- Brings one of five glass filters, or an open window, into a light beam. 3,000 a year.
- Datum: the pivot axis, with depth measured from the bracket face behind the frame, toward the slit.
- Axle: 5.98 mm diameter, with 5.2 mm between bracket and screw head.
- The beam passes 34 mm above the pivot and is up to 4.8 mm high.
- Filters: 7 mm diameter, 1.5 mm thick, bonded in. The six stations are 15° apart.
- Drive: a pinion with 18 teeth, module 0.5, 20°, centred 49.6 mm from the pivot, 18° right of vertical seen from the slit. It covers depths of 0.5 to 6.5 mm. Reduction 10:1.
- A fixed 3 mm pin, 18 mm above the pivot, reaches a depth of 6 mm. It must stop the frame 2° beyond each end station.
- The deck lies 10 mm below the pivot.
- Only the motor's current holds the frame in place. A lamp house stands nearby.

Teeth, filter seats, stop and bearing would take several set-ups to machine. At 3,000 a year one mould makes them together. PBT with 30% glass is stiff, shrinks little and stands the warmth of the lamp house.

A 10:1 ratio means 180 teeth on a 45 mm pitch radius. A full wheel would cut into the deck, 10 mm below the pivot. The travel is only 75° plus 2° at each end, so a sector with 42 teeth, 2° apart, is enough. It is also light for the motor to hold: about 0.08 N at 26 mm is 2 N mm, or 0.2 N mm at the pinion.

The plate is 3 mm thick. A hub brings the bearing to 5 mm, which leaves 0.2 mm of end play.

Each filter sits in a recess 7.2 mm wide and 1.5 mm deep, on a ledge round a 5.5 mm opening that clears the beam. The sixth opening has no recess. An arc slot 3.4 mm wide runs over the fixed pin, and its ends are the stops.

The model, in CadQuery:

```python
"""Filter frame, drawn with the open window in the beam.

The origin lies on the pivot axis, in the face toward the slit: z = depth - 5.
Seen from the slit, x points right and y up.
"""

import math
import cadquery as cq

WALL = 3
BEAM = 130
PARTITION_X = 53
AXIS_Y = 145
FOCAL = 130
OFF_AXIS = 15


def polar(at, r, angle):
    return at[0] + r * math.cos(math.radians(angle)), at[1] + r * math.sin(math.radians(angle))


def tan(angle):
    return math.tan(math.radians(angle))


CAMERA = (PARTITION_X + 2 + FOCAL, AXIS_Y)
GRATING = polar(CAMERA, 100, 180 - 2 * OFF_AXIS)
COLLIMATOR = polar(GRATING, 110, 270 + 2 * OFF_AXIS)
SLIT_X = COLLIMATOR[0]
MODULE = 0.5
SECTOR_Z = 180
BACKLASH = 0.08
GEAR_T = 5
PIVOT = (SLIT_X, 96)
STATIONS = 6
STATION_STEP = 15
FILTER_MESH = 72
STOP_R = 18
OVERRUN = 2
FILTER_D = 7
FILTER_T = 1.5


def teeth(count, first=0, number=None):
    """Involute teeth of 20 degrees; the first one's middle lies at the angle `first`."""
    pitch = MODULE * count / 2
    base, root, tip = pitch * math.cos(math.radians(20)), pitch - 1.25 * MODULE, pitch + MODULE

    def half(r):
        a = math.acos(min(base / r, 1))
        return math.degrees((math.pi * MODULE - BACKLASH) / 4 / pitch + tan(20) - math.radians(20) - math.tan(a) + a)

    return [
        [polar((0, 0), r, first + 360 * k / count + s * half(r)) for r in (root, pitch, tip)[::-s]]
        for k in range(number or count)
        for s in (-1, 1)
    ]


AXLE_D = 6
FILTER_PLACES = [polar((0, 0), BEAM - PIVOT[1], 90 + k * STATION_STEP) for k in range(STATIONS)]
FILTER_TRAVEL = (STATIONS - 1) * STATION_STEP

rim = teeth(SECTOR_Z, FILTER_MESH - 3, 42)
first, last = rim[0][0], rim[-1][-1]
root, end = math.hypot(*last), 90 + FILTER_TRAVEL + 9
last_angle = math.degrees(math.atan2(last[1], last[0]))

# toothed sector
sector = cq.Workplane("XY").moveTo(*first)
for i, (start, middle, stop) in enumerate(rim):
    if i:
        sector = sector.lineTo(*start)
    sector = sector.threePointArc(middle, stop)
sector = (
    sector.threePointArc(polar((0, 0), root, (last_angle + end) / 2), polar((0, 0), root, end))
    .lineTo(0, 0)
    .close()
    .extrude(-WALL)
)

# arc slot for the stop
slot_r = 3.4 / 2
a0 = 90.6 - OVERRUN
a1 = a0 + FILTER_TRAVEL + 2 * OVERRUN - 1.2
mid = (a0 + a1) / 2
inner, outer = STOP_R - slot_r, STOP_R + slot_r
track = (
    cq.Workplane("XY")
    .moveTo(*polar((0, 0), inner, a0))
    .threePointArc(polar((0, 0), inner, mid), polar((0, 0), inner, a1))
    .threePointArc(polar(polar((0, 0), STOP_R, a1), slot_r, a1 + 90), polar((0, 0), outer, a1))
    .threePointArc(polar((0, 0), outer, mid), polar((0, 0), outer, a0))
    .threePointArc(polar(polar((0, 0), STOP_R, a0), slot_r, a0 - 90), polar((0, 0), inner, a0))
    .close()
    .extrude(-WALL)
)

# hub, axle bore and filter seats
hub = cq.Workplane("XY").circle(7.5).extrude(-WALL)
boss = cq.Workplane("XY", origin=(0, 0, -WALL)).circle(11 / 2).extrude(WALL - GEAR_T)
bore = cq.Workplane("XY").circle((AXLE_D + 0.2) / 2).extrude(-GEAR_T)
windows = cq.Workplane("XY").pushPoints(FILTER_PLACES).circle(5.5 / 2).extrude(-WALL)
seats = cq.Workplane("XY").pushPoints(FILTER_PLACES[1:]).circle((FILTER_D + 0.2) / 2).extrude(-FILTER_T)

result = sector.union(hub).union(boss).cut(track).cut(bore).cut(windows).cut(seats)
```
